- Seals the lid of a robot vacuum's dust bin against 1.4 kPa of suction.
- Datum: robot centre; y rearward.
- The bin's mouth: front edge at y = 69.2, sides at x = ±91.3, back on a radius of 162.5. A column cuts into the back from x = -17.7 to 44.4, for y above 143.8.
- Round the mouth runs a ledge, 1 wide, 1.4 below the lid's flat underside.
- Within 3 of the lid's underside, other parts of the lid hang down inside the mouth, the nearest 3.3 from its edge.
- The lid is opened at every emptying and held by one small catch, so it must close with a light push.
- Dust and crumbs; wiped clean now and then.
- 100,000 a year.

A light push and one small catch rule out a firm rubber seal. I take soft polyurethane foam that presses with about 4 kPa at 30% squeeze, nearly three times the suction it has to hold.

It is 2 mm thick, so the 1.4 mm gap over the ledge squeezes it by just that 30%. Only the outer 0.7 mm of the ring lies on the ledge. The mouth's edge is about 540 mm long, which makes 540 × 0.7 × 0.004 = 1.5 N in all, little for the catch.

The ring is 3 mm wide. The other 2.3 mm gives it enough face to stick to the lid, and still clears the lid's parts inside. On the lid it also stays out of the way when the dirt is tipped out.

The foam is self-adhesive and cut in one piece, round the column too, so there is no joint to leak.

The part in build123d (millimetres):

```python
"""Bin seal. It sticks under the lid; a narrow ledge in the bin's rim squeezes its edge."""

import math
from build123d import *

WALL = 2.5
DEEP_DRAFT = 0.6
BODY_R = 165
BELLY_Z = 12.5
FLOOR = 3.5
BELLY_TOP = BELLY_Z + FLOOR
CHAMBER_EAR_Z = 24
BAY_X = 95
BIN_Y = 67.2
BIN_Z = 68
BIN_WALL = 2.5
BIN_SIDE = 3.8
SEAL_W = 3
SEAL_T = 2
SEAL_LAP = 0.7
CATCH_X = 30.4
NICHE_W = 24
LATCH_W = 30
LATCH_Y = (146.5, 161.2)
LATCH_COLUMN = 3.2


def lean(height, draft=DEEP_DRAFT):
    """How far a drafted wall leans over a height."""
    return height * math.tan(math.radians(draft))


def outline(points, corner=0):
    with BuildSketch() as sketch:
        Polygon(*points, align=None)
        if corner:
            fillet(sketch.vertices(), corner)
    return sketch.face()


def box(x0, x1, y0, y1, corner=0):
    return outline([(x0, y0), (x1, y0), (x1, y1), (x0, y1)], corner)


BIN_HALF, BIN_FRONT = BAY_X - 0.4 + lean(BIN_Z - BELLY_TOP), BIN_Y - lean(BIN_Z - CHAMBER_EAR_Z)
COLUMN_X = (-LATCH_W / 2 - LATCH_COLUMN, CATCH_X + NICHE_W / 2 + WALL)  # it holds the latch and the niche of the lid's catch


def bin_plan(gap):
    """The bin's mouth, round the column, less a gap all round."""
    half, grow = BIN_HALF - BIN_SIDE - gap, gap - lean(BIN_Z - BELLY_TOP)
    with BuildSketch() as plan:
        Circle(BODY_R - BIN_WALL - gap)
        add(box(-half, half, BIN_FRONT + BIN_WALL + gap, 200), mode=Mode.INTERSECT)
        add(box(COLUMN_X[0] - grow, COLUMN_X[1] + grow, LATCH_Y[0] - LATCH_COLUMN - grow, 200), mode=Mode.SUBTRACT)
    return plan.face()


with BuildPart() as seal:
    with BuildSketch():
        add(bin_plan(-SEAL_LAP))
        add(bin_plan(SEAL_W - SEAL_LAP), mode=Mode.SUBTRACT)
    extrude(amount=SEAL_T)

result = seal.part
```
